- Joins the magnet ring of a drone's outer-rotor motor to its shaft, and should draw cooling air through the windings.
- Datum: shaft axis; heights from the motor's mounting face.
- Shaft: flange 52 mm across with its top at 48 mm, a 20 mm pilot above it, four M6 threads on a 40 mm circle.
- On top, at 60 mm, a flat sheet cover and the propeller hub are clamped by the same four screws.
- Magnet ring: bore 187 mm, outside 192 mm, upper edge at 51 mm.
- Windings reach 43 mm high and do not turn.
- Torque up to 38 N m at 2,500 rpm. Half of the motors turn the other way.
- Open to air and spray.
- Yearly number: 400.

The magnet ring must run true to the shaft with a small air gap, so the bell is turned from 6061-T6. The ring is bonded on a 186.94 mm spigot and stops against a rim at 51 mm. A recess 3 mm deep drops over the shaft's flange, which leaves 12 mm of metal under the screws. The underside is at 45 mm, 2 mm clear of the windings.

Twelve spokes are then milled, 15 mm deep and 3.5 mm wide. At 38 N m each takes 38 / 0.0905 / 12 = 35 N at the rim. Even as a free cantilever, 61.5 mm long, it would see 35 × 61.5 / (15 × 3.5² / 6) = 70 MPa.

The spokes are also the fan. Above 54 mm the rim is cut away between them, so with the flat cover on top there are twelve outlets, each 6 mm high. Air is thrown out there and drawn up past the windings. The spokes are straight and radial, so the fan works the same in either direction.

The part in CadQuery (millimetres):

```python
"""Bell. A spoked wheel whose spokes pump air out under the disc."""

import cadquery as cq

CLEAR = {3: 3.4, 4: 4.5, 5: 5.5, 6: 6.6, 8: 9}  # ISO 273 clearance holes
SHAFT_D = 20
RING_D = 192
RING_BORE = 187
RING_TOP = 51
FLANGE_D = 52
FLANGE_TOP = 48
HUB_PCD = 40
BELL_TOP = 60
SPOKES = 12


def sector(inner, outer, count, spoke, radius):
    """The windows between count spokes, the first of which lies along X."""
    return (
        cq.Sketch()
        .circle(outer)
        .circle(inner, mode="s")
        .parray(outer / 2 + 5, 0, 360, count)
        .rect(outer, spoke, mode="s")
        .reset()
        .vertices()
        .fillet(radius)
        .reset()
    )


under, spigot = FLANGE_TOP - 3, RING_BORE / 2 - 0.03
bell = (
    cq.Workplane("XZ")
    .polyline([
        (SHAFT_D / 2, FLANGE_TOP),
        (FLANGE_D / 2 + 0.5, FLANGE_TOP),
        (FLANGE_D / 2 + 0.5, under),
        (spigot - 0.5, under),
        (spigot, under + 0.5),
        (spigot, RING_TOP),
        (RING_D / 2, RING_TOP),
        (RING_D / 2, BELL_TOP),
        (SHAFT_D / 2, BELL_TOP),
    ])
    .close()
    .revolve(360, (0, 0, 0), (0, 1, 0))
)

windows = (
    cq.Workplane("XY", origin=(0, 0, under))
    .placeSketch(sector(29, 90.5, SPOKES, 3.5, 5))
    .extrude(BELL_TOP)
)
rim_gaps = (
    cq.Workplane("XY", origin=(0, 0, RING_TOP + 3))
    .placeSketch(sector(70, 110, SPOKES, 3.5, 5))
    .extrude(BELL_TOP)
)
bell = bell.cut(windows).cut(rim_gaps)

bell = (
    bell.faces(">Z")
    .workplane(origin=(0, 0, BELL_TOP))
    .polarArray(HUB_PCD / 2, 45, 360, 4)
    .hole(CLEAR[6])
)

result = bell
```
